A 0.35 kg side panel of a model solar wing folds through 180° on two hinges 220 mm apart; the other hinge locates it, so this half-hinge must let it shift at least 0.5 mm either way along the pin. It butts on a 30 mm wide seat in the panel's 6.35 mm edge, 17 mm from the seam, which has one central M2.5 thread and two 3.03 mm dowel holes 20 mm apart, in a notch 40.3 mm wide. The 3 × 40 mm hinge pin lies over the seam, 5.25 mm above the panel's middle. The mating half lies in the next panel's notch, also 40.3 mm wide. It is 30 mm wide over its lugs, has ledges at pin height and a stop face 3 mm from the seam, which is cut away beyond one of its lugs, and shares a torsion spring 12.8 mm long and 6 mm across. Eight a year; it must come off from the seam side.

Two lugs outside the mating half carry the pin. They begin 15.6 mm from the middle, against its 15, which leaves 0.6 mm each way between the halves. The leaf is 40 mm wide, but past the seam the lugs stand in the next panel's 40.3 mm notch. At the leaf's full width they would meet the notch's sides after only 0.15 mm, 0.35 mm short of the need, so each lug's outer face is set back 0.5 mm. That leaves 3.9 mm of lug and 0.65 mm of room, and the panel shifts 0.6 mm either way before the halves meet. The set screw's hole lies in the middle of its lug, and the wider mouths of the pin's eyes, 0.4 mm deep, are sunk from the set-back faces. The pin's ends stand 0.5 mm out of the lugs, above the faces of both panels, where they touch nothing. I mill it from 7075 plate, strong enough for such thin lugs, with all holes made in one jig.

The lugs reach 3 mm past the seam, where the end of the one with the set screw meets the other half and stops the panel open; the second has no face to meet. The other half's lugs stop on this leaf in the same way. Ledges at pin height stop it folded. The middle 14 mm of the ledge is cut away for the spring and its leg.

The M2.5 screw goes in from the seam, its head sunk in a 5 mm counterbore. A dowel and a diamond pin, both pressed 5 mm into the back, locate the leaf. The pin slides by finger into 3.02 mm eyes with a wider mouth, and an M2 set screw from the foot of one lug holds it, so that it comes out again.

The model, in build123d:

```python
"""Floating side fork. x runs from the seam into the panel, y up toward the hinge pin and z along the pin.
The origin lies on the seam, in the middle of the panel's thickness and of the leaf's width."""

import math
from collections import namedtuple
from build123d import *

WEDGE = 7  # taper of the lock pin in a fork that locks; this one has none
FRAME_T = 6.35
LEAF_W = 40
LEAF_L = 17
KNUCKLE_R = 3
LEDGE_X = 6
LUG_IN = 7
LUG_OUT = 15
SPRING_SEAT = 2
LUG_PLAY, LUG_FLOAT = 0.1, 0.6  # the hinge with the lock locates a panel, the other floats along its pin
LUG_END = LEAF_W / 2 - 0.5  # outer faces of the lugs, set back to float between the sides of the next panel's notch
SIDE_RISE = 5.25  # pin above the middle of the panel
LINE_RISE = 2 * SIDE_RISE  # the in-line panels fold over a side panel
HINGE_PIN = 3
LEAF_DOWELS_Z = 10
LEAF_DOWEL_IN = 5
PIN_SLIP, PIN_LEAD_IN, PIN_SCREW_L = 0.02, 3.8, 4  # a finger pushes the pin in, and a set screw holds it
LEAF_SCREW, LEAF_SCREW_X, LEAF_SINK_D, LEAF_SCREWS_Z = 2.5, 8.3, 5, {LINE_RISE: (-3.5, 3.5), SIDE_RISE: (0,)}  # driven from the seam, their heads sunk in the leaf
LOCK_NOSE = 3.6
LOCK_IN = 2.6
PITCH = {2: 0.4, 2.5: 0.45, 3: 0.5, 4: 0.7, 5: 0.8, 6: 1, 8: 1}
CLEARANCE = {2: 2.4, 2.5: 2.9, 3: 3.4, 4: 4.5, 5: 5.5, 6: 6.6}
PRESS = -0.02
X, Y, Z = Vector(1, 0, 0), Vector(0, 1, 0), Vector(0, 0, 1)


def frame(at, x, z):
    return Plane(at, x_dir=x, z_dir=z).location


def facing(at, z):
    return Plane(at, z_dir=z).location


def spot(place, *point):
    return (place * Pos(*point)).position


def way(place, direction):
    return spot(place, *direction) - place.position


Holes = namedtuple("Holes", "at along d depth kind blind sink")


def drilled(at, along, d, depth, blind=False):
    return Holes(at, along, d, depth, "drill", blind, 0)


def clear(at, along, size, depth, sunk=False):
    return Holes(at, along, CLEARANCE[size], depth, "drill", False, 2.24 * size * sunk)


def tapped(at, along, size, depth, blind=False):
    return Holes(at, along, size, depth, "tap", blind, 0)


def reamed(at, along, d, depth, blind=False, sink=0):
    return Holes(at, along, d, depth, "ream", blind, sink)


def wedge_seat(place, d, reach, depth):
    """The hole for a tapered nose that begins at place, z along the nose and x toward the wall on which it bears. The hole leans by
    the taper, so the nose lies along that wall and wedges its hinge onto the stop. A negative depth goes through from the far side."""
    lean = place * Pos(d / 2, 0, 0) * Rot(0, -WEDGE, 0) * Pos(-d / 2, 0, 0)
    return reamed([spot(lean, 0, 0, reach)], way(lean, Z * math.copysign(1, depth)), d, abs(depth), depth > 0)


def core_of(holes):
    """Diameter and full depth of the drill that goes first."""
    if holes.kind == "tap":
        return round(holes.d - PITCH[holes.d], 2), holes.depth + 2 * PITCH[holes.d] * holes.blind
    if holes.kind == "ream":
        return round(holes.d - 0.2, 1), holes.depth + 0.6 * holes.blind
    return holes.d, holes.depth


def drill(groups):
    """Cuts the holes into the part being built."""
    for holes in groups:
        core, deep = core_of(holes)
        mouth = [(holes.sink / 2, 0), (holes.d / 2, (holes.sink - holes.d) / 2)] if holes.sink else [(holes.d / 2, 0)]
        foot = [(core / 2, holes.depth), (core / 2, deep)] if deep > holes.depth else []
        outline = [(0, -1), (mouth[0][0], -1), *mouth, (holes.d / 2, holes.depth), *foot, (0, deep + 0.3 * core * holes.blind)]
        tool = Solid.revolve(Face(Wire.make_polygon([(r, 0, z) for r, z in outline])), 360, Axis.Z)
        add([facing(at, holes.along) * tool for at in holes.at], mode=Mode.SUBTRACT)


def sector_r(rise):
    return rise + FRAME_T / 2


LOCK_TIP = LUG_OUT + LUG_PLAY + LOCK_IN


def leaf_holes(rise, side):
    """The sinks of a leaf's screws, their holes, and those of its dowels."""
    return [drilled([(side * KNUCKLE_R, 0, z) for z in LEAF_SCREWS_Z[rise]], X * side, LEAF_SINK_D, LEAF_SCREW_X - KNUCKLE_R),
            clear([(side * LEAF_L, 0, z) for z in LEAF_SCREWS_Z[rise]], X * -side, LEAF_SCREW, LEAF_L - LEAF_SCREW_X),
            reamed([(side * LEAF_L, 0, s * LEAF_DOWELS_Z) for s in (1, -1)], X * -side, 3 + PRESS, LEAF_DOWEL_IN, True)]


def pin_screw_holes(rise):
    """The set screw of the hinge pin goes in from the foot of a fork's plain lug."""
    z, top = -(LUG_OUT + LUG_FLOAT + LUG_END) / 2, rise - HINGE_PIN / 2 - PIN_SCREW_L
    return [drilled([(0, -FRAME_T / 2, z)], Y, CLEARANCE[2], top + FRAME_T / 2, True), tapped([(0, top, z)], Y, 2, PIN_SCREW_L + 0.5)]


def fork_holes(rise, locking):
    """A fork that locks has two seats for the lock pin in its sector: one holds the hinge open, the other folded."""
    seats = [wedge_seat(frame((0, y, LOCK_TIP - LOCK_NOSE), -X, Z), HINGE_PIN, 6.2, -5.7) for y in (0, 2 * rise) if locking]
    eyes = [reamed([(0, rise, s * LUG_END)], Z * -s, HINGE_PIN + PIN_SLIP, LUG_END - LUG_OUT, sink=PIN_LEAD_IN) for s in (1, -1)]
    return [*leaf_holes(rise, 1), *eyes, *pin_screw_holes(rise), *seats]


def add_leaf(rise, side, lugs_z, lug_w):
    """Adds a leaf's body on that side of the seam and its lugs to the part being built. Lug ends stop it open, ledges folded."""
    with BuildSketch() as body:
        Polygon(*((side * x, y) for x, y in ((KNUCKLE_R, -FRAME_T / 2), (LEAF_L, -FRAME_T / 2), (LEAF_L, FRAME_T / 2), (LEDGE_X, FRAME_T / 2), (LEDGE_X, rise), (KNUCKLE_R, rise))[::side]), align=None)
    extrude(body.sketch, LEAF_W / 2, both=True)
    with Locations((0, rise - SPRING_SEAT + 5, 0)):
        Box(2 * LEDGE_X, 10, 2 * LUG_IN, mode=Mode.SUBTRACT)  # seat of the spring's leg
    with BuildSketch(*(Plane.XY.offset(z) for z in lugs_z)) as lugs:
        with Locations((0, -FRAME_T / 2)):
            Rectangle(2 * KNUCKLE_R, rise + FRAME_T / 2, align=(Align.CENTER, Align.MIN))
        with Locations((0, rise)):
            Circle(KNUCKLE_R)
    extrude(lugs.sketch, lug_w)


rise = SIDE_RISE
locking = False

gap = LUG_OUT + (LUG_PLAY if locking else LUG_FLOAT)
with BuildPart() as leaf:
    add_leaf(rise, 1, [-LUG_END] if locking else [-LUG_END, gap], LUG_END - gap)
    if locking:
        with BuildSketch(Plane.XY.offset(gap)):
            with Locations((0, rise)):
                Circle(sector_r(rise))
                Rectangle(sector_r(rise), 2 * sector_r(rise), align=(Align.MIN, Align.CENTER), mode=Mode.SUBTRACT)
                Rectangle(LEDGE_X, 2 * sector_r(rise), align=(Align.MIN, Align.CENTER))
        extrude(amount=LEAF_W / 2 - gap)
    drill(fork_holes(rise, locking))

result = leaf.part
```
